A rectangular well, 560 × 320 mm, runs down through the foam float of a subsea vehicle, and the lifting gear stands in it. Two of these parts together line its upper edge, at least 180 mm down from the top, against knocks from hooks and tools. They hang by welds from a flat stainless rim, 4 mm thick, that lies on the float with an opening of 548 × 308 mm. The foam's walls are cast and not quite true; it all lives in sea water, and eight parts are needed a year.

Two parts make a four-sided collar, so each is an L: one long side and one short side, with a single bend. A collar from one strip would need at least three bends and would close on the press brake's tool.

The sheet is 3 mm 316 stainless, which welds to the rim and needs no paint. Laser cutting and one bend suit eight a year, with no special tool.

The collar measures 554 × 314 mm outside, which leaves 3 mm to the foam on every side for its uneven walls. Inside it is 548 × 308 mm, flush with the rim's opening. The legs are 551 and 311 mm long, one sheet thickness short of the collar's sides, so that at the two corners without a bend the Ls come together at their inner edges and neither overlaps the other. The broken edges leave a slit of about 0.35 mm there.

It is 200 mm deep. The bend has an inside radius of 4.5 mm, 1.5 times the thickness; the free corners are rounded to 2 mm and the edges broken, as hands and cables pass here.

CAD program (CadQuery, mm):

```python
"""Well liner, lying on its side: its depth runs along y, half to each side of the origin, which is the bend's outer corner before rounding."""

import cadquery as cq

WELL_X, WELL_Y = 280, 160
LINER_T, LINER_DEPTH, LINER_PLAY = 3, 200, 3
EDGE_BREAK = 0.25  # brushed onto the cut edges that hands and hoses meet

LINER_X, LINER_Y = WELL_X - LINER_PLAY, WELL_Y - LINER_PLAY
foot, upright = 2 * LINER_X - LINER_T, 2 * LINER_Y - LINER_T
width, t, corner = LINER_DEPTH, LINER_T, 2

angle = (
    cq.Workplane("XZ")
    .polyline([(0, 0), (foot, 0), (foot, t), (t, t), (t, upright), (0, upright)])
    .close()
    .extrude(width / 2, both=True)
    .edges(cq.selectors.NearestToPointSelector((0, 0, 0)))
    .fillet(2.5 * t)
    .edges(cq.selectors.NearestToPointSelector((t, 0, t)))
    .fillet(1.5 * t)
    .edges("(|Z and >X) or (|X and >Z)")
    .fillet(corner)
    .edges()
    .filter(lambda edge: round(edge.Length(), 3) not in (t, width))
    .chamfer(EDGE_BREAK)
)

result = angle
```
